- Holds the two flat decks of a camera drone frame apart and ties them together.
- Datum: top face of the lower deck, on the part's axis. The upper deck's underside is at 37 mm.
- Both decks are 2 mm glass-epoxy with a 3.4 mm hole on the axis. M3 screws reach 4 mm past the deck's inner face; at some lower ends a fixed M3 stud stands 3.7 mm out instead.
- Load: up to 200 N along the axis, push or pull, in a hard landing.
- Fourteen fly on every aircraft, so each gram counts fourteen times.
- Used outdoors, in dust and dew.
- 14,000 a year.

This is a short strut that needs broad ends, two threads and little weight. Turning from 6061-T6 bar gives all of that in one simple part, anodised against damp.

The ends are 8.8 mm across. Around the deck's hole that leaves 52 mm² of contact, so 200 N presses on the laminate with about 4 MPa. Each end is tapped M3, 5.5 mm deep, more than either screw or stud reaches.

Behind the foot the body tapers to 5.4 mm, which leaves 1.2 mm of wall round the thread. It keeps that size to 10 mm from the end, past the drill's tip at about 7 mm. Only then does it narrow to a 4.2 mm waist, where 200 N makes 14 MPa.

The pillar weighs about 2.2 g; a plain 8.8 mm bar would weigh 5.8 g. Both ends are alike, so it can't be fitted upside down.

The model, in CadQuery:

```python
"""Pillar."""

import cadquery as cq

PITCH = {2: 0.4, 2.5: 0.45, 3: 0.5, 4: 0.7}
PILLAR_L, PILLAR_D, PILLAR_SHANK_D, PILLAR_WAIST_D, PILLAR_THREAD = 37, 8.8, 5.4, 4.2, 5.5


def lathe(points):
    """A solid of revolution about z, from its (radius, z) outline."""
    return cq.Workplane("XZ").polyline(points).close().revolve(360, (0, 0), (0, 1))


def tap_drill(size):
    return round(size - PITCH[size], 2)


def drill_depth(size, thread):
    return round(thread + 2 * PITCH[size], 1)


def tapped(size, thread):
    """A blind tapped hole below z = 0."""
    core, depth = tap_drill(size) / 2, drill_depth(size, thread)
    return lathe([(0, 0), (size / 2, 0), (size / 2, -thread), (core, -thread), (core, -depth), (0, -depth - 0.6 * core)])


def pillar_profile():
    half = [(PILLAR_D / 2, 0), (PILLAR_D / 2, 1), (PILLAR_SHANK_D / 2, 4), (PILLAR_SHANK_D / 2, 10), (PILLAR_WAIST_D / 2, 12)]
    return half + [(r, PILLAR_L - z) for r, z in reversed(half)]


hole = tapped(3, PILLAR_THREAD)

result = (
    lathe([(0, 0), *pillar_profile(), (0, PILLAR_L)])
    .cut(hole.translate((0, 0, PILLAR_L)))
    .cut(hole.rotate((0, 0, 0), (1, 0, 0), 180))
)
```
